In a high-pressure switching valve, this shaft presses a rotor seal against its stator and turns it 60° to and fro. The datum is the seal's rear face, 13 mm across, which is driven by two 2 mm pins, 4.6 to each side of the axis. Behind it the body is bored 13.1, and a lip seal for a 13 mm shaft sits at 0 to 2 mm. A thrust bearing of 6 × 12 × 4.5 starts at 6 mm and brings 1,350 N from disc springs. A bronze screw bored 6.03 guides the shaft from 16.4 to 23.4 mm. A lever, bored 6 and 6 thick, sits at 32 to 38 mm and is held by a 2.5 mm cross pin, at right angles to the line through the two 2 mm pins; it brings 1.5 Nm. Solvent may seep past the seal. Annual need: 2,000.

Thrust and torque enter at different places, so the shaft is a thick disc on a slim stem, turned in one piece from 303 stainless, which also stands the seeping solvent.

The disc is 12.96 across and 6 thick. It backs the rotor seal to within 0.22 mm of its rim, runs in the lip seal, and takes the 1,350 N on its rear shoulder. A sharp front edge would cut the lip seal as that slides on, so the edge has a polished radius of 0.2 mm; behind it, 1.8 mm of full diameter remain under the lip seal. The two pin holes are reamed 2.5 deep, and about 2 mm of steel remain behind the drill's point. At 1.5 Nm each pin carries 163 N.

The stem is 5.98 mm, so it turns freely in the bronze and can tilt a little: the seal then finds its own flat contact. Its weakest section is at the cross hole, 35 mm back, where about 27 mm³ of torsional section remain and see 55 N/mm². The end is chamfered to lead into bearing and lever. I turn it on a centre, because the stem is slim, and drill the cross hole and ream the pin holes in a jig.

The model, in FreeCAD:

```python
"""Valve shaft. The seal's rear face, the datum, is at z = -6; the shaft runs back from it toward -z."""

import FreeCAD as App
import Part
from FreeCAD import Vector

DOWN = Vector(0, 0, -1)
SIDES = (-1, 1)
VALVE_SHAFT_D = 5.98
ROTOR_PINS = [(s * 4.6, 0) for s in SIDES]
PIN_D = 2
LEVER_AT = 38


def drilled(at, along, d, depth):
    return Part.makeCylinder(d / 2, depth + 0.6, at - along * 0.6, along)


def first_drill(d, depth):
    """Diameter and full depth of the drill that opens a hole."""
    return round(d - 0.2, 1), depth + 0.8


def reamed(at, along, d, depth):
    """A blind reamed hole; it ends in the drill's point."""
    core, full = first_drill(d, depth)
    bore = drilled(at, along, d, depth)
    pilot = Part.makeCylinder(core / 2, full - depth, at + along * depth, along)
    point = Part.makeCone(core / 2, 0, 0.3 * core, at + along * full, along)
    return bore.multiFuse([pilot, point])


LEVER_T = 6
LEVER_PIN = 2.5
EDGE_R = 0.2  # the disc's front edge, polished: the lip seal slides on over it

disc = Part.makeCylinder(12.96 / 2, 6, Vector(0, 0, -12))
shaft = Part.makeCylinder(VALVE_SHAFT_D / 2, 31.6, Vector(0, 0, -43.6))
tip = Part.makeCone(5.2 / 2, VALVE_SHAFT_D / 2, 0.4, Vector(0, 0, -44))
piece = disc.multiFuse([shaft, tip]).removeSplitter()

front_edge = [e for e in piece.Edges if abs(e.CenterOfMass.z + 6) < 1e-4]
piece = piece.makeFillet(EDGE_R, front_edge)

holes = [reamed(Vector(x, y, -6), DOWN, PIN_D - 0.02, 2.5) for x, y in ROTOR_PINS]
holes.append(drilled(Vector(0, 3, -LEVER_AT - LEVER_T / 2), Vector(0, -1, 0), LEVER_PIN, 6))
for hole in holes:
    piece = piece.cut(hole)

result = piece
Part.show(result)
```
